A small vacuum pump has to hang beside an upright carbon tube on a drone that hammers holes in walls. The tube is 22 mm in diameter with a 1 mm wall and has leads inside, so it can't be drilled. The pump weighs 85 g; its round head is 30 mm in diameter and free to be gripped over its first 27 mm, above which the hose barbs stand out. Pump and tube are parallel, their axes offset by 15 mm one way and 38 mm the other. The pump must come off for replacement, and its height and angle are set at assembly. Two are needed a year.

With no holes allowed in the tube, the clip has to grip by friction, on both the tube and the pump. I make it as two slit rings joined by a bar, printed in PA12 powder: the nylon is flexible enough to close on a thin tube without crushing it.

- The axes are √(15² + 38²) = 40.9 mm apart.
- The bores are 22.1 and 30.1 mm. That 0.1 mm lets the clip slide and turn until it is set, and the screw closes it.
- The ring walls are about 3.5 mm, and the bar between them is 10 mm wide.
- Each ring has its own 2 mm slit and M3 pinch bolt, on the end away from the other ring. The pump can be changed without losing the clip's place on the tube, and both bolts are easy to reach.
- The height of 22 mm stays clear of the barbs.

The part in build123d (millimetres):

```python
"""Pump clip."""

import math
from build123d import *

PINCH_PLAY = 0.1
PINCH_W, PINCH_L, PINCH_OUT, PINCH_END, SLIT = 11, 10, 3, 4, 2  # lug across the slit and along the tube, bolt outside the sleeve, lug past the bolt
WALL, LEAD_IN = 3.5, 0.6  # of a printed sleeve; chamfer at the mouth of a seat
CLEAR = {2: 2.4, 2.5: 2.9, 3: 3.4, 4: 4.5}  # clearance holes
TUBE_D = 22
SLEEVE_D = TUBE_D + 2 * WALL
PUMP_AT = (15, 38)
PUMP_D = 30
PUMP_CLIP_H = 22
UP = (Align.CENTER, Align.CENTER, Align.MIN)
X, Y, Z = Vector(1, 0, 0), Vector(0, 1, 0), Vector(0, 0, 1)


def frame(origin=(0, 0, 0), z=Z, x=None):
    """A place: its origin, and where its z and x axes point."""
    return Location(Plane(origin, z_dir=z, x_dir=x or (Y if abs(Vector(z).X) > 0.9 else X)))


def rod(d, start, end, mode=Mode.ADD):
    """A round boss from one point to another."""
    way = Vector(end) - Vector(start)
    with Locations(Plane(start, z_dir=way)):
        Cylinder(d / 2, way.length, align=UP, mode=mode)


def bore(d, start, end):
    rod(d, start, end, Mode.SUBTRACT)


def lead_in(d, mouth, inward):
    with Locations(Plane(mouth, z_dir=inward)):
        Cone(d / 2 + LEAD_IN, d / 2, LEAD_IN, align=UP, mode=Mode.SUBTRACT)


def seat(d, floor, mouth, through=False):
    """A bore with a lead-in at its mouth, or at both ends."""
    bore(d, floor, mouth)
    lead_in(d, mouth, Vector(floor) - Vector(mouth))
    if through:
        lead_in(d, floor, Vector(mouth) - Vector(floor))


def block(low, high, r=0, along=Z, mode=Mode.ADD):
    """A block between two corners; its edges along one axis are rounded."""
    size = Vector([abs(v) for v in Vector(high) - Vector(low)])
    plane = Plane(frame((Vector(low) + Vector(high)) / 2 - along * size.dot(along) / 2, along))
    w, h = abs(size.dot(plane.x_dir)), abs(size.dot(plane.y_dir))
    with BuildSketch(plane) as outline:
        RectangleRounded(w, h, r) if r else Rectangle(w, h)
    extrude(outline.sketch, amount=size.dot(along), mode=mode)


def pinch(at, sleeve_d, slit_from, slit_to):
    """Lugs, slit and M3 bolt hole on a sleeve that lies along the place's z; the lugs point along its x."""
    bolt = sleeve_d / 2 + PINCH_OUT
    root = sleeve_d / 2 - WALL + 0.5
    with Locations(at * Pos((root + bolt + PINCH_END) / 2, 0, 0)):
        Box(bolt + PINCH_END - root, PINCH_W, PINCH_L)
    with Locations(at * Pos(sleeve_d / 2 + 1, 0, (slit_from + slit_to) / 2)):
        Box(2 * (PINCH_OUT + PINCH_END), SLIT, abs(slit_to - slit_from), mode=Mode.SUBTRACT)
    with Locations(at * Pos(bolt, 0, 0) * Rot(90, 0, 0)):
        Cylinder(CLEAR[3] / 2, PINCH_W, mode=Mode.SUBTRACT)


def clip_pinches(offset, d, height):
    return [(frame((0, 0, height / 2), Z, -X), SLEEVE_D), (frame((math.hypot(*offset), 0, height / 2)), d + 2 * WALL)]


offset = PUMP_AT
d = PUMP_D
height = PUMP_CLIP_H

reach = math.hypot(*offset)
with BuildPart() as rings:
    block((0, -5, 0), (reach, 5, height))
    for at, sleeve in clip_pinches(offset, d, height):
        with Locations(at):
            Cylinder(sleeve / 2, height)
        pinch(at, sleeve, -height, height)
        seat(sleeve - 2 * WALL + PINCH_PLAY, at.position - Z * height / 2, at.position + Z * height / 2, through=True)

result = rings.part
```
